- Job: carries a robot's turning forearm on the front of its elbow housing. 400 a year.
- Datum: forearm axis at the joint face; x forward, y left, z up.
- Housing: face y −86 to 97, z −128 to 124. M8 threads at (87, 69), (87, −41), (78, −109), (−76, 71), (−76, −55), (−30, −111). 6 mm dowels, 7 mm proud, at (85, 15), (20, −101).
- Two taper roller bearings, 80 x 110 x 20, from x = 0 and x = 76.
- Seal 100 x 120 x 12 from x = 98. The forearm's turning flange begins at x = 112.
- Gear shaft bearing 12 x 24 x 6 at (0, 71.25), from x = 0, with 0.5 mm of float.
- Cable bracket: two M6 at x = 25, z = 7 and 27, on a face at y = −91. Cable guard: two M5 at (−8, −101), (14, −101), on a face at x = 41.
- Zero mark: 4 mm wide, on the −y side at x = 104, z = 0. It lines up with the forearm's mark at x = 119 when the forearm stands at 0.
- Load: 180 N·m static bending. Oil inside, dust outside.

The collar must hold three bearing seats true to each other and add little weight to a moving arm. At 400 a year that suits a sand casting in A356 with a cored bore, machined at the seats. With a solid flange, 41 mm thick, the collar would weigh about 5.6 kg, and such thick lumps tend to shrink porous. So nine hollows are cored into the flange from the joint face: seven are 30 mm deep, and two that lie behind blind threads 26 and 19 mm. They leave at least 10 mm round every seat, hole, pocket and edge, and 8 mm ribs between neighbours. The rim at the joint's edge stays at least 11 mm wide, to seal in the oil. The hollows take out 265 cm³, or 0.7 kg, so the collar weighs about 4.9 kg. The nose's root, the side under the bracket and the flange round the dowel at (85, 15) stay about 40 mm thick, and still need feeders or chills against pores.

The forearm bearings stand 76 mm apart between centres. As they are taper rollers set back to back, their load centres lie about 10 mm further out at each end, 96 mm apart, so 180 N·m loads each with 180 / 0.096 = 1.9 kN. A 100 mm bore between them leaves a 5 mm shoulder behind each 110 mm ring. The seal closes the front, and the nose ends at x = 110, 2 mm short of the turning flange.

The gear shaft's seat is 6.5 mm deep, which gives the float. The metal between it and the main seat is 71.25 − 12 − 55 = 4.25 mm, less at the lead-ins.

The six screws sit in pockets 23 mm wide on floors 10 mm thick, so their heads stay inside the outline. A pad takes the bracket, and the guard lies on the front face. One boss has a spare M6 thread.

The part in CadQuery (millimetres):

```python
"""Collar. The brief's datum lies at x = 135, y = 0, z = 115 in this program."""

import math
import cadquery as cq

ELBOW_OFFSET = 115
AXIS_4 = (0, ELBOW_OFFSET)
LEAD_IN = 0.5  # chamfer at a seat's mouth, unless another is given
END_FLOAT = 0.5  # behind the free bearing of a shaft that runs between two housings
DRAFT = 0.02
PITCH = {5: 0.8, 6: 1}
B6901_OUTSIDE, B6901_WIDTH = 24, 6
B32916_OUTSIDE, B32916_WIDTH = 110, 20
MARK_D, MARK_DEPTH = 4, 2.5  # zero marks: the two across a joint line up when its axis stands at 0
GEAR_MODULE, PINION_4_TEETH, TUBE_GEAR_TEETH = 1.25, 14, 100
CASE_FRONT = 135
CASE = ((-87, 30, 30), (-40, -14, 30), (98, -14, 42), (98, 240, 58), (-87, 240, 58))
COUNTERSHAFT_AT = (0, ELBOW_OFFSET + GEAR_MODULE * (PINION_4_TEETH + TUBE_GEAR_TEETH) / 2)
COLLAR_FRONT, COLLAR_NOSE = 176, ((0, 170), (90, 170), (82, 186, 20), (78, 245), (0, 245))
COLLAR_BOLTS = ((87, 184), (87, 74), (78, 6), (-76, 186), (-76, 60), (-30, 4))
COLLAR_DOWELS = ((85, 130), (20, 14))
TUBE_BEARING_X, FOREARM_SEAL_OUTSIDE, FOREARM_SEAL_X = 211, 120, 233
NOSE_END = 245
GUIDE_T = 4
COLLAR_BOSS_AT, COLLAR_BOSS_FACE = (38, 12), COLLAR_FRONT + 10  # a spare thread


def rectangle(u0, u1, v0, v1, radius=0):
    return (u0, v0, radius), (u1, v0, radius), (u1, v1, radius), (u0, v1, radius)


COLLAR_CORES = (  # hollows in the joint face, and their depths; 10 mm stays round seats, holes, pockets and edges, and 8 mm ribs between neighbours
    (((-54, 158, 6), (-23, 180, 6), (-23, 227, 6), (-54, 227, 20)), 30),
    (((23, 180, 6), (65, 150, 6), (65, 227, 20), (23, 227, 6)), 30),
    (rectangle(-15, 15, 209, 227, 5), 30),
    (rectangle(66, 85, 96, 117, 5), 30),
    (((34, 28, 6), (85, 28, 6), (85, 48, 6), (54, 72, 6), (34, 58, 6)), 30),
    (rectangle(-14, 26, 28, 49, 6), 30),
    (((-54, 28, 6), (-22, 28, 6), (-22, 49, 6), (-54, 72, 6)), 30),
    (rectangle(33, 56, 0, 20, 5), 26),  # behind the spare thread
    (rectangle(-8, 7, 0, 20, 5), 19))  # behind a thread of the cable guard
STAY_T = 6
ELBOW_STAY_AT = (160, -91, 94)
WAYS = {"+X": (1, 0, 0), "-X": (-1, 0, 0), "-Y": (0, -1, 0)}


def tips(corners):
    """Each corner's tip, the directions to its neighbours, half the angle between them, and its radius."""
    points = [cq.Vector(c[0], c[1]) for c in corners]
    for k, (tip, corner) in enumerate(zip(points, corners)):
        back = (points[k - 1] - tip).normalized()
        on = (points[(k + 1) % len(points)] - tip).normalized()
        yield tip, back, on, back.getAngle(on) / 2, corner[2] if len(corner) > 2 else 0


def outline(workplane, corners):
    """A closed wire with its corners rounded."""
    path = workplane
    for k, (tip, back, on, half, radius) in enumerate(tips(corners)):
        leg = radius / math.tan(half)
        start = tip + back * leg
        path = path.lineTo(start.x, start.y) if k else path.moveTo(start.x, start.y)
        if radius:
            middle = tip + (back + on).normalized() * (radius * (1 / math.sin(half) - 1))
            end = tip + on * leg
            path = path.threePointArc((middle.x, middle.y), (end.x, end.y))
    return path.close()


def inset(corners, by):
    """A convex, anticlockwise outline, moved in all round."""
    moved = []
    for tip, back, on, half, radius in tips(corners):
        new = tip + (back + on).normalized() * (by / math.sin(half))
        moved.append((new.x, new.y, max(radius - by, 1) if radius else 0))
    return tuple(moved)


def blend(*sections):
    """A loft through (x, corners)."""
    wires = [outline(cq.Workplane("YZ", origin=(x, 0, 0)), corners).val() for x, corners in sections]
    return cq.Workplane(obj=cq.Solid.makeLoft(wires, True))


def rods(diameter, start, end, places):
    return cq.Workplane("YZ", origin=(start, 0, 0)).pushPoints(places).circle(diameter / 2).extrude(end - start)


def turned(profile, way, origin):
    """A profile of (radius, height along way), revolved about the line along way through origin."""
    across = cq.Vector(0, 1, 0) if way[-1] == "X" else cq.Vector(1, 0, 0)
    plane = cq.Plane(origin, across, across.cross(cq.Vector(*WAYS[way])))
    return outline(cq.Workplane(plane), profile).revolve(360, (0, 0, 0), (0, 1, 0))


def seat(diameter, way, mouth, depth, at, lead_in=LEAD_IN):
    """A bore that opens along way, with a lead-in."""
    r = diameter / 2
    return turned(((0, 0), (r + lead_in, 0), (r, -lead_in), (r, -depth), (0, -depth)), way, (mouth, *at))


def tapped_hole(m, reach, way, origin):
    """A blind thread at the major diameter for a screw that reaches so far in, with the tap drill's run-out."""
    r, core, depth = m / 2, (m - PITCH[m]) / 2, reach + 1.5 * PITCH[m]
    drilled = depth + 2 * PITCH[m]
    tip = drilled + core * math.tan(math.radians(20))
    return turned(((0, 0), (r, 0), (r, -depth), (core, -depth), (core, -drilled), (0, -tip)), way, origin)


_, y, z = ELBOW_STAY_AT
collar = (
    blend(
        (CASE_FRONT, inset(CASE, 1.2)),
        (COLLAR_FRONT - 10, inset(CASE, 2.5)),
        (COLLAR_FRONT - 3, inset(CASE, 6)),
        (COLLAR_FRONT, inset(CASE, 13)),
    )
    .union(turned(COLLAR_NOSE, "+X", (0, *AXIS_4)))
    .union(turned(
        ((0, COLLAR_FRONT - 6), (11, COLLAR_FRONT - 6), (10, COLLAR_BOSS_FACE, 2), (0, COLLAR_BOSS_FACE)),
        "+X", (0, *COLLAR_BOSS_AT)))
    .union(blend(
        (CASE_FRONT, rectangle(y, -70, z - 22, z + 60, 3)),
        (COLLAR_FRONT - 4, rectangle(y, -70, z - 20, z + 58, 3))))
)

# bore, bearing and seal seats
collar = (
    collar
    .cut(rods(100, CASE_FRONT, NOSE_END, [AXIS_4]))
    .cut(seat(B32916_OUTSIDE, "-X", CASE_FRONT, B32916_WIDTH, AXIS_4, 1))
    .cut(seat(FOREARM_SEAL_OUTSIDE, "+X", NOSE_END, NOSE_END - FOREARM_SEAL_X, AXIS_4, 1))
    .cut(seat(B32916_OUTSIDE, "+X", FOREARM_SEAL_X, FOREARM_SEAL_X - TUBE_BEARING_X, AXIS_4, 1))
    .cut(seat(B6901_OUTSIDE, "-X", CASE_FRONT, B6901_WIDTH + END_FLOAT, COUNTERSHAFT_AT))
    .cut(rods(19, CASE_FRONT, CASE_FRONT + 8, [COUNTERSHAFT_AT]))
)

# counterbored screw holes and dowel holes
collar = (
    collar
    .cut(rods(9, CASE_FRONT, CASE_FRONT + 10, COLLAR_BOLTS))
    .cut(rods(23, CASE_FRONT + 10, CASE_FRONT + 60, COLLAR_BOLTS))
    .cut(rods(6, CASE_FRONT, CASE_FRONT + 8, COLLAR_DOWELS))
)

for corners, depth in COLLAR_CORES:
    collar = collar.cut(blend((CASE_FRONT, corners), (CASE_FRONT + depth, inset(corners, DRAFT * depth))))

# threads for the stay, the cable guard and the spare
for up in (28, 48):
    collar = collar.cut(tapped_hole(6, 16 - STAY_T, "-Y", (ELBOW_STAY_AT[0], y, z + up)))
for at in ((-8, 14), (14, 14)):
    collar = collar.cut(tapped_hole(5, 12 - GUIDE_T, "+X", (COLLAR_FRONT, *at)))
collar = collar.cut(tapped_hole(6, 10, "+X", (COLLAR_BOSS_FACE, *COLLAR_BOSS_AT)))

# zero mark
r = MARK_D / 2
collar = collar.cut(turned(
    ((0, 1), (r, 1), (r, -MARK_DEPTH), (0, -MARK_DEPTH - r * math.tan(math.radians(31)))),
    "-Y", (239, -78.4, ELBOW_OFFSET)))

result = collar
```
